A conveyor's idler axle is pushed forward by two M5 jack screws to tension the belt, and each screw's tip needs a fixed abutment. The screw runs level, 7.5 mm outside the conveyor's 3 mm side cheek, which offers two M4 threads at the screw's height, 14 and 28 mm behind the plane where the tip must bear. The belt's pull puts 300 N on each tip, the screws are turned while the belt runs, and 2,000 abutments are needed a year for dry halls.

The tip needs a square end face, 7.5 mm out from the cheek. A plain piece of flat bar gives it: 304, 15 × 20 mm, sawn to 34 mm, with two cross holes drilled in a jig.

The 15 mm thickness puts the screw's axis at the middle of the bar, so the tip bears on the centre of the end face. The 20 mm height leaves 10 mm of metal above and below it for small errors in line.

Two M4 screws through 4.5 mm holes fix it to the cheek. If friction is lost they share the 300 N in shear, 150 N each or 17 MPa. The pair also keeps the block from turning, which a single screw wouldn't.

The length follows from the holes: 14 mm from the tip's face to the first, 14 to the second, and 6 to the rear end. Stainless has no plating for the turning tip to wear through.

The part in build123d (millimetres):

```python
"""Jack block. A jack screw's tip bears on its end."""

import itertools
import math
from build123d import *

UP, DOWN, RIGHT, LEFT, FORE, AFT = (Vector(v) for v in ((0, 0, 1), (0, 0, -1), (1, 0, 0), (-1, 0, 0), (0, 1, 0), (0, -1, 0)))
CUT = Mode.SUBTRACT
CLEAR = {3: 3.4, 4: 4.5, 5: 5.5, 6: 6.6, 8: 9, 12: 12.5}  # clearance holes, ISO 273 up to M8


def pm(half, about=0):
    return about - half, about + half


JACK_W = 15
JACK_H = 20
JACK_L = 34


def spots(way, xs, ys, zs):
    return [(Vector(p), way) for p in itertools.product(*(v if isinstance(v, tuple) else (v,) for v in (xs, ys, zs)))]


def seats(row):
    return [Plane(p, z_dir=way).location for p, way in row]


JACK_HOLES = spots(RIGHT, JACK_W / 2, (-28, -14), 0)


def outline(*corners):
    """A closed sketch through corners (u, v) or (u, v, radius)."""
    if sum(a[0] * b[1] - a[1] * b[0] for a, b in zip(corners, corners[1:] + corners[:1])) < 0:
        corners = corners[::-1]
    with BuildSketch(mode=Mode.PRIVATE) as sketch:
        Polygon(*(c[:2] for c in corners), align=None)
        for u, v, radius in (c for c in corners if len(c) == 3):
            fillet(sketch.vertices().sort_by_distance((u, v, 0))[0], radius)
    return sketch.sketch


def oblong(us, vs, radius=0):
    return outline(*((us[i], vs[j], radius)[:3 if radius else 2] for i, j in ((0, 0), (1, 0), (1, 1), (0, 1))))


def prism(axis, span, sketch, mode=Mode.ADD, taper=0):
    """Extrudes a sketch over a span of x (sketch in y, z), y (in x, z) or z (in x, y)."""
    plane, way = {"x": (Plane.YZ, RIGHT), "y": (Plane.XZ, FORE), "z": (Plane.XY, UP)}[axis]
    length = span[1] - span[0]
    face = (Pos(way * span[0]) * plane.location * sketch).face()
    if face.normal_at().dot(way) * length < 0:
        face = -face
    return extrude(face, abs(length), dir=way * math.copysign(1, length), taper=taper, mode=mode)


def block(xs, ys, zs, radius=0, mode=Mode.ADD):
    return prism("z", zs, oblong(xs, ys, radius), mode)


def turned(profile, row=None, mode=Mode.ADD):
    """Revolves a profile of (diameter, z) about z, or about each spot of a row."""
    solid = Solid.revolve((Plane.XZ.location * outline(*((d / 2, *rest) for d, *rest in profile))).face(), 360, Axis.Z)
    add([at * solid for at in seats(row)] if row else solid, mode=mode)


def disc(d, z0, z1, bore=0, row=None, mode=Mode.ADD):
    turned([(bore, z0), (d, z0), (d, z1), (bore, z1)], row, mode)


def holes(d, row, depth=10):
    disc(d, -depth, 0, row=row, mode=CUT)


with BuildPart() as jack:
    block(pm(JACK_W / 2), (-JACK_L, 0), pm(JACK_H / 2))
    holes(CLEAR[4], JACK_HOLES, JACK_W)

result = jack.part
```
